When someone leans on the open door of a control cabinet, its stay pulls with 360 N on a lug behind the sill, and this part must lead that pull into the door posts. From the cabinet's centre line (x), front face (y) and the ground (z), the sill is a thin sheet between x = ±208 and the posts continue it to x = ±247, all with their rear faces at y = 1.5; the lug sits on two M6 weld studs at x = 1 and 29, z = 179, and the pull acts at z = 211, 20 mm behind the part, sideways and 23° toward the front. There is room from z = 150 to 195 and back to y = 60, indoors and dry, and 600 are made a year.

A thin sill with a butt joint at each end cannot be trusted with 360 N, so the load needs a bridge from post to post. I chose an angle of 2.5 mm S235, laser cut with one bend and welded to sill and posts. At 480 mm long it laps each post by 32 mm and so spans both butt joints.

Of the pull, 360 x sin 23° = 141 N bends it forward. Over 416 mm that makes 141 x 416 / 4 = 14,700 N mm. The 30 mm web alone, with 30 x 2.5² / 6 = 31 mm³, would see 470 MPa, twice what S235 bears. A foot bent 22 mm to the rear raises the section to about 310 mm³ and lowers the stress to 47 MPa. Sideways pull and twist add to this, which a pull test must check.

The foot lies along the lower edge, out of the lug's way. It is powder coated with the shell.

The model, in OpenSCAD:

```openscad
// Sill stiffener. Leads the pull of the door's stay into both stiles. Origin: the middle of its upper front edge.

$fn = 96;

// behind the sill
STIFFENER_T = 2.5;
STIFFENER_L = 480;
STIFFENER_H = 30;
STIFFENER_D = 22;

function arc(centre, r, from, to) =
    let (n = $fn / 4)
    [for (i = [0:n]) let (a = from + (to - from) * i / n) centre + r * [cos(a), sin(a)]];

// The section of a sheet of thickness t that goes down by h and is bent to a flange of depth d.
module folded(h, d, t) {
    bend = [2 * t, 2 * t - h];
    polygon(concat(
        [[0, 0]],
        arc(bend, 2 * t, 180, 270),
        [[d, -h], [d, t - h]],
        arc(bend, t, 270, 180),
        [[t, 0]]
    ));
}

module stiffener() {
    rotate([90, 0, 90])
        linear_extrude(height = STIFFENER_L, center = true)
            folded(STIFFENER_H, STIFFENER_D, STIFFENER_T);
}

stiffener();
```
